The end wall of a firestop collar needs its own layer that turns to char in a fire, at least 0.9 litres of it, and stays put after any glue has burnt. With x from the wall's outer face, y from the collar's front and z from mid-height, the wall's inner face is x=1.5 mm and is flat from y=4.5 to y=76.25 and from z=-96.5 upward, until a steel tongue passes with its underside at z=91. Long strips, kept on the steel by studs with push-on washers, run away from this wall, one from x=9.5 between z=-98 and z=-92, the other from x=10 between z=86 and z=92; an M4 screw comes through the wall at y=11.5, z=78, and a nut 8.7 mm across sits at x=11.5, z=88, reaching y=5. Indoor air, 54 °C at most; 4,000 a year.

The long strips can hold this one in place if it reaches behind their ends. It therefore runs from z=-96.5 to z=90.5, overlapping each by 4.5 mm, and stops 0.5 mm under the tongue.

At 8 mm thick it fills the space from the wall to x=9.5. That makes 106 cm³, or 1.06 litres if the sheet swells tenfold, which is to be tested. The material is graphite-filled CR rubber, inert at 54 °C and active from about 121 °C.

One corner is cut away by 16.5 × 11 mm. This single notch clears both the earth screw, with 2 mm to spare beside its thread, and the nut. It is open to the edges, so the steel-rule die needs no small hole. Adhesive backing holds the piece during assembly.

CAD program (FreeCAD, mm):

```python
"""End lining, lying flat. Its x is the brief's z reversed, its y is the brief's y, and its z=0 is the wall's inner face, x=1.5 in the brief."""

import FreeCAD as App
import Part
from FreeCAD import Vector

HEIGHT = 203
DEPTH = 81.5
T, BEND_R = 1.5, 1.5
PLAY, LIP_PLAY = 0.5, 0.75  # gaps between the collar's nested steel parts, for coat and bends; PLAY is also left under the tongue
TOP = HEIGHT / 2
BEND = BEND_R + T
MID = T / 2
RAIL_LIP = 21
TONGUE_DROP = 9
TONGUE_Z = TOP - MID - TONGUE_DROP
EARTH_Y = 11.5
EARTH_Z = 78
CHANNEL_Z = TOP - T - PLAY
CHANNEL_Y = DEPTH - T - LIP_PLAY
LINING_T, LINING_Y, LINING_HOLE = 6, T + BEND, 8
END_LINING_T = LINING_T + T + PLAY
LINING_W = CHANNEL_Y - BEND - LINING_Y

top, bottom = TONGUE_Z - MID - PLAY, CHANNEL_Z - BEND
lining = Part.makeBox(top + bottom, LINING_W, END_LINING_T, Vector(-top, LINING_Y, 0))
notch = Part.makeBox(
    RAIL_LIP, RAIL_LIP, END_LINING_T,
    Vector(LINING_HOLE / 2 - EARTH_Z - RAIL_LIP, EARTH_Y + LINING_HOLE / 2 - RAIL_LIP, 0),
)  # room for earth screw and corner nut

result = lining.cut(notch)
Part.show(result)
```
